Two hoops, one on each side, guard a compactor's engine and carry the machine when it is hoisted. Heights are from the ground, lengths from the deck's middle. Each hoop bolts to the deck's flat side, 225 mm from the centreline, with M10 bolts 170 ahead and 170 behind at 188 mm height. The flat ends at 205 mm height, where the deck's edge rounds over. The engine and its belt guard reach 563 mm up and 221 out, and the hoop may not stand more than 270 out.

A lifting arch is welded to the hoop's top 15 mm ahead of the middle, and a front rail to its front upper bend. Hoisting pulls each hoop up with 450 N, perhaps double in a jerk. It lives outdoors and gets knocked. Make 4,000 a year.

A bent tube guards and lifts in one piece. I take 28 x 2 mm mild steel. As a simple beam over 340 mm, the top sees 450 x 340/4 = 38 N m, or 39 MPa, and about 77 in a jerk, well under the 235 MPa yield.

Both bends have a 60 mm radius, a little over two diameters, which keeps the tube round. The top's axis is at 576 mm, so its upper side stands 27 mm above the engine.

The feet are pressed flat over 40 mm. They become 4 mm thick and about 43 wide, set to the inner side of the tube so that they lie on the deck while the round part stands just outside it, 253 mm out at most. Each has an 11 mm hole.

Flattening shuts both ends, so a 4 mm hole under the top lets air out in the powder-coating oven.

The part in CadQuery (millimetres):

```python
"""Cage hoop. x runs from the deck's middle and z from the ground; y runs from the tube's axis, 239 mm out from the centreline, toward the deck."""

import math
import cadquery as cq

M10_CLEAR = 11
TUBE_D = 28
BEND_R = 60
TUBE_WALL = 2
HOOP_X, HOOP_FOOT, HOOP_TOP, HOOP_FLAT, HOOP_BOLT, VENT_D = 170, 169, 576, 40, 188, 4

FLAT_W, FLAT_RUN = math.pi * (TUBE_D - TUBE_WALL) / 2 + TUBE_WALL, 1.2 * TUBE_D  # the press gives the feet a short run-out
FLAT_Y = TUBE_D / 2 - TUBE_WALL

flat, full = HOOP_FOOT + HOOP_FLAT, HOOP_FOOT + HOOP_FLAT + FLAT_RUN


def flat_slot(x, z, width, height):
    """The outline of the pressed tube at height z."""
    r = height / 2
    c = width / 2 - r
    return (
        cq.Workplane("XY", origin=(x, FLAT_Y, z))
        .moveTo(-c, -r)
        .lineTo(c, -r)
        .threePointArc((c + r, 0), (c, r))
        .lineTo(-c, r)
        .threePointArc((-c - r, 0), (-c, -r))
        .close()
    )


def run_out(x, wall):
    """The run from the flat foot to the round tube, set in by wall."""
    return (
        flat_slot(x, flat, FLAT_W - 2 * wall, max(2 * (TUBE_WALL - wall), 0.1))
        .workplane(offset=FLAT_RUN)
        .center(0, -FLAT_Y)
        .circle(TUBE_D / 2 - wall)
        .loft(ruled=True)
    )


path = (
    cq.Workplane("XZ")
    .moveTo(-HOOP_X, full)
    .lineTo(-HOOP_X, HOOP_TOP - BEND_R)
    .tangentArcPoint((-HOOP_X + BEND_R, HOOP_TOP), relative=False)
    .lineTo(HOOP_X - BEND_R, HOOP_TOP)
    .tangentArcPoint((HOOP_X, HOOP_TOP - BEND_R), relative=False)
    .lineTo(HOOP_X, full)
    .wire()
)
hoop = (
    cq.Workplane("XY", origin=(-HOOP_X, 0, full))
    .circle(TUBE_D / 2)
    .circle(TUBE_D / 2 - TUBE_WALL)
    .sweep(path)
)

for x in (-HOOP_X, HOOP_X):
    # the foot is pressed flat toward the deck
    hoop = hoop.union(run_out(x, 0)).cut(run_out(x, TUBE_WALL))
    hoop = hoop.union(flat_slot(x, HOOP_FOOT, FLAT_W, 2 * TUBE_WALL).extrude(HOOP_FLAT))
    hoop = hoop.cut(
        cq.Workplane("XZ", origin=(x, 0, HOOP_BOLT)).circle(M10_CLEAR / 2).extrude(TUBE_D, both=True)
    )

# lets the air out in the coating oven
hoop = hoop.cut(cq.Workplane("XY", origin=(0, 0, HOOP_TOP)).circle(VENT_D / 2).extrude(-TUBE_D))

result = hoop
```
